At the tail of a small aircraft, this seat joins a lift motor to a carbon tube, 6 mm square outside. The datum is the point where the rotor's axis meets the tube's: the tube rises toward the rear at 25° to the motor's base, and the rearmost edge of its end lies 11.2 mm ahead of the datum. The motor's base, 18 mm across, sits 6.5 mm above the datum, with four M2 threads on a 12 mm circle and a shaft clip at its centre; a driver must reach the screws, with 4 mm heads, from below. Thrust is 3.5 N upward, and three 1.2 mm leads come out of the tube's end. The tube's flats must fix the motor's angle. It works outdoors, and 3,000 a year are wanted.

The thrust pulls up behind the tube's end, so the seat wants to lever itself off. Two channels with 1.2 mm walls take that on the tube's flats: one under it from 11.2 to 17 mm ahead of the datum, one over it from 17 to 23. The flats push square to themselves, so the levers run along the tube, where the middles of the two bearing faces lie 17.0 and 20.7 mm from the datum, 3.71 apart. Of the thrust, 3.5 N × cos 25° = 3.17 N acts across the tube. Taking moments about the middles gives 3.17 N × 20.7 / 3.71 = 17.7 N on the lower and 14.5 N on the upper, so the glue isn't peeled. The thrust's other share, 3.5 N × sin 25° = 1.5 N, draws the seat off along the tube, and the glue holds that in shear.

Because one channel opens upward and the other downward, a plain two-part tool forms both. Glass-filled nylon keeps the thin walls stiff.

The platform is 20 mm across and 2 mm thick, and runs out in a point behind. Two cheeks join it to the channels. They start 7.2 mm ahead of the axis, about 1 mm clear of the front screws' heads. A stop locates the tube, and the leads leave through an opening over it.

The model, in build123d:

```python
"""Motor seat."""

from functools import cache
from math import cos, radians, sin, sqrt, tan
from build123d import *

DRAFT = 1
GLUE = 0.1  # room for glue across the tube, half of it on each side
TAIL_RAKE = 25
SEAT_RISE, SEAT_POINT = 6.5, 22  # motor above the tube's axis; pointed tail
SADDLE, SADDLE_WALL = (11.2, 17, 23), 1.2  # ahead of the motor: the tube's stop, the end of the channel under it, and of the one over it
TUBE_D = 6
PLATE_D = 20
PLATE_THICK = 2
MOTOR_PCD = 12
M2_CLEAR = 2.2


def block(x0, x1, y0, y1, z0, z1):
    return Solid.make_box(abs(x1 - x0), abs(y1 - y0), abs(z1 - z0), Plane((min(x0, x1), min(y0, y1), min(z0, z1))))


def square(x, y):
    return [(a * x / 2, b * y / 2) for a in (1, -1) for b in (1, -1)]


MOTOR_SCREWS = square(MOTOR_PCD / sqrt(2), MOTOR_PCD / sqrt(2))


def up_tube(s):
    """Square to the tail tube, s ahead of the seat's origin; Z points forward and down."""
    way = Vector(0, cos(radians(TAIL_RAKE)), -sin(radians(TAIL_RAKE)))
    return Plane(way * s, x_dir=(1, 0, 0), z_dir=way)


def motor_holes():
    with BuildSketch() as holes:
        Circle(2.7)  # room for the shaft's clip
        with Locations(*MOTOR_SCREWS):
            Circle(M2_CLEAR / 2)
    return holes.sketch


def tube_room(half, start, end, open_toward):
    """A length of the square tube's room, cut upright at both ends and opened out upward (1) or downward (-1) with draft; 0 leaves it square."""
    way = open_toward or 1
    reach, lean = (30, (30 + half) * tan(radians(0.7 * DRAFT))) if open_toward else (half, 0)
    with BuildPart() as room:
        with BuildSketch(up_tube(0)):  # its Y points down
            Polygon((half, half * way), (half + lean, -reach * way), (-half - lean, -reach * way), (-half, half * way), align=None)
        extrude(amount=40, both=True)
        add(block(-10, 10, start, end, -30, 20), mode=Mode.INTERSECT)
    return room.part


def over_cap(half, depth):
    """The room between the seat's cheeks, over the upper channel and higher than depth above the tube's axis."""
    _, step, end = SADDLE
    return tube_room(half, step, end + 1, 1) - Solid.extrude(Face(Wire.make_rect(20, 2 * depth, up_tube(0))), up_tube(0).z_dir * 40)


SEAT_CHEEK = [(SADDLE[0] - 4, SEAT_RISE), (SADDLE[0], SEAT_RISE), (SADDLE[2], -5)]  # its upper edge


@cache
def make_motor_seat():
    """Origin: where the rear rotor's axis meets the tube's. Two cheeks join the platform to two channels, which bear the thrust on the tube's flats."""
    (stop, step, end), bore, slope = SADDLE, TUBE_D / 2 + GLUE / 2, tan(radians(TAIL_RAKE))
    with BuildPart() as seat:
        with BuildSketch(Plane.YZ):
            Polygon(*SEAT_CHEEK, (end, -end * slope), (step, -step * slope), (step, -15), (stop - SADDLE_WALL, -15), (stop - SADDLE_WALL, -2),
                    (stop - 4, SEAT_RISE - PLATE_THICK), align=None)
        extrude(amount=6, both=True)
        add(tube_room(bore + SADDLE_WALL, 0, end, 1), mode=Mode.INTERSECT)
        add(tube_room(bore, stop, step, 1), mode=Mode.SUBTRACT)
        add(tube_room(bore, step, end + 1, -1), mode=Mode.SUBTRACT)
        add(over_cap(bore, bore + SADDLE_WALL), mode=Mode.SUBTRACT)
        with BuildSketch(Plane((0, stop, -7))):  # the leads leave over the stop
            Rectangle(2 * bore - 1, 2 * SADDLE_WALL)
        extrude(amount=14, taper=-DRAFT, mode=Mode.SUBTRACT)
        with BuildSketch(Plane((0, stop - SADDLE_WALL - 3, SEAT_RISE - PLATE_THICK))):
            Rectangle(2 * bore - 1, 6)
        extrude(amount=-7, taper=-DRAFT, mode=Mode.SUBTRACT)
        with BuildSketch(Plane.XY.offset(SEAT_RISE - PLATE_THICK)):  # platform with its pointed tail
            Circle(PLATE_D / 2)
            Polygon((6, -7), (0.8, -SEAT_POINT), (-0.8, -SEAT_POINT), (-6, -7), align=None)
            add(motor_holes(), mode=Mode.SUBTRACT)
        extrude(amount=PLATE_THICK)
    return seat.part


result = make_motor_seat()
```
